When the drone is folded, its arms lie in pairs, and each pair needs something to keep it together in the van. Both arms are carbon tubes of 40 mm diameter. Folded, they are parallel with their axes 45.6 mm apart at the same height.

The part stays on one tube for good. The other tube swings in sideways, along the line between the two axes, and must be caught and let go by hand with no tools, at a pull of about 20 N. It must not scratch the tubes. An 8 mm hose runs under each tube, 30 mm below its axis. Along the tubes there is about 280 mm of free length. Expect sun, spray chemicals and thousands of openings. We need 800 a year.

One moulding does both jobs: a closed ring for the tube it lives on and an open pair of jaws for the one that comes and goes. TPU bends without cracking and is softer than the tube's surface.

The ring has a 40.1 mm bore and a 2 mm wall. It slides on from the tube's end and is bonded. The jaws are 4.5 mm thick, because they do the springing. Their mouth is 36 mm, so each jaw gives 2 mm to let a 40 mm tube through. Once in, the tube sits in a 39.6 mm bore that pinches it by 0.4 mm and stops rattle. The jaws reach 24.3 mm from the axis, which clears the top of the hose at 26.

The section keeps its form over its 36 mm length, so the mould opens along the axis. TPU clings to straight cores of that length, so all walls along the axis have half a degree of draft each way from mid-length, where the mould parts and where the sizes above hold. That widens each bore by 0.3 mm at its ends, and the jaws still pinch the tube by 0.1 mm there. It also thins the jaws to 4.2 mm at their ends, which takes a tenth off their stiffness. Radii of 3 mm fill the corners where ring and jaws meet. The 20 N release is an estimate, to be tested on first mouldings.

The model, in CadQuery:

```python
"""Boom clip."""

import math
import cadquery as cq

BOOM_Z = 570
CORNERS = (-45, 45, 135, 225)
KNUCKLE_R = 525
SPREAD = 41
BUTT = 50
PIN_OFF = 12
TUBE_D = 40
SKEW = 3.6  # folded booms lie this far off the side, so that they pass each other
FOLD_CLIP_W = 36
FOLD_CLIP_WALL = 2
FOLD_CLIP_DRAFT = 0.5  # degrees, each way from mid-length, where the mould parts
JAW_WALL, JAW_MOUTH, JAW_PINCH = 4.5, 36, 0.4  # its jaws, 64 Shore D, snap round the outer boom, and let go at about 20 N


def turn(angle): return cq.Location((0, 0, 0), (0, 0, 1), angle)


def corner(k): return turn(CORNERS[k]) * cq.Location((KNUCKLE_R, 0, BOOM_Z))


def branch(side): return turn(side * SPREAD) * cq.Location((BUTT, 0, 0))


def polar(center, radius, angle):
    return center[0] + radius * math.cos(angle), center[1] + radius * math.sin(angle)


def fold_clip_section(z, draft):
    """One half of the ring, its bore still filled, on the inner boom at the origin, with its jaw toward +x; draft: taken off every wall."""
    apart = abs((boom_frame(BOOMS[1]).inverse * boom_frame(BOOMS[0])).toTuple()[0][1])
    r = (TUBE_D - JAW_PINCH + JAW_WALL) / 2
    mouth = math.asin((JAW_MOUTH + JAW_WALL) / 2 / r)
    half = JAW_WALL / 2 - draft
    ring = TUBE_D / 2 + FOLD_CLIP_WALL - draft
    blend = 3 + draft
    hub, jaw = (0, 0), (apart, 0)

    # centre of the fillet between the ring and the jaw
    to_hub, to_jaw = ring + blend, r + half + blend
    x = (apart**2 + to_hub**2 - to_jaw**2) / (2 * apart)
    y = math.sqrt(to_hub**2 - x**2)
    a, b = math.atan2(y, x), math.atan2(y, x - apart)

    return (
        cq.Workplane("XY", origin=(0, 0, z))
        .moveTo(-ring, 0)
        .threePointArc(polar(hub, ring, (math.pi + a) / 2), polar(hub, ring, a))
        .threePointArc(polar((x, y), blend, (a + b) / 2 + math.pi), polar(jaw, r + half, b))
        .threePointArc(polar(jaw, r + half, (b + mouth) / 2), polar(jaw, r + half, mouth))
        .threePointArc(polar(polar(jaw, r, mouth), half, mouth - math.pi / 2), polar(jaw, r - half, mouth))
        .threePointArc(polar(jaw, r - half, (mouth + math.pi) / 2), (apart - r + half, 0))
        .close()
        .val()
    )


def make_boom_clip():
    end, bore = FOLD_CLIP_W / 2, TUBE_D / 2 + 0.05
    draft = end * math.tan(math.radians(FOLD_CLIP_DRAFT))
    sections = [fold_clip_section(z, thinner) for z, thinner in ((-end, draft), (0, 0), (end, draft))]
    half = cq.Workplane(obj=cq.Solid.makeLoft(sections, True))
    bore_cones = (
        cq.Workplane("XZ")
        .polyline([(0, -end), (bore + draft, -end), (bore, 0), (bore + draft, end), (0, end)])
        .close()
        .revolve(360, (0, 0, 0), (0, 1, 0))
    )
    return half.union(half.mirror("XZ"), clean=False).cut(bore_cones, clean=False)


# corner, side, outer
BOOMS = [(0, -1, True), (3, 1, False)]


def fold(outer): return 135 - SPREAD + (-SKEW if outer else SKEW)


def hinge_frame(k, side): return corner(k) * branch(side)


def boom_frame(boom):
    k, side, outer = boom
    return hinge_frame(k, side) * cq.Location((0, side * PIN_OFF, 0)) * turn(side * fold(outer)) * cq.Location((0, -side * PIN_OFF, 0))


result = make_boom_clip()
```
